Each lift cylinder on an underwater dredger has two oil ports on its barrel, and 240 of these connections are needed a year. The barrel is 55 mm outside with a 40 mm bore, and has a flat round seat for this piece, 22 mm across and 25 mm from the barrel's axis. Inside the seat, a 4 mm hole leads to the bore, 3.7 mm off the seat's centre. A hose fitting with a G1/4 parallel thread, 11 mm long, screws in from outside and seals on the outer face. Oil pressure reaches 21 MPa, and the outside stands in silty water.

The barrel's wall is too thin for an 11 mm thread, so the thread needs a boss of its own. I turn it from S355, which can be welded to the barrel.

It is a plain sleeve, 21.8 mm outside, so that it drops into the 22 mm seat and is centred there for welding. The G1/4 thread runs right through. The barrel closes the bottom, and the oil hole, whose far edge lies 5.7 mm off centre, still opens fully into the thread's core, which is drilled 11.8 mm and so reaches 5.9 mm off centre: 0.2 mm to spare.

A length of 16 mm holds the 11 mm stud with 5 mm to spare, and lifts the fitting 13.5 mm clear of the barrel, which leaves room for the weld. The wall is 4.3 mm thick, a third of the bore, so it counts as a thick one; at 21 MPa its hoop stress is highest at the bore, 21 x (21.8² + 13.16²) / (21.8² - 13.16²) = 45 MPa, against a yield strength of 355 MPa. The outer face is turned square to the thread for the fitting's seal.

The part in CadQuery (millimetres):

```python
"""Port boss; z = 0 on the barrel's seat, 25 from the barrel's axis, and z points outward. The bore is drawn at the thread's outer diameter."""

import cadquery as cq

PIPE = {"G1/4": (13.16, 1.337), "G3/8": (16.66, 1.337), "G1/2": (20.96, 1.814), "G3/4": (26.44, 1.814), "G4": (113.03, 2.309)}  # ISO 228: diameter, pitch
PORT_BOSS_L = 16

length = PORT_BOSS_L

d = PIPE["G1/4"][0]

result = (
    cq.Workplane("XY")
    .circle(21.8 / 2)
    .extrude(length)
    .faces("<Z")
    .edges()
    .chamfer(0.5)
    .faces(">Z")
    .edges()
    .chamfer(1)
    .faces(">Z")
    .workplane()
    .hole(d)
)
```
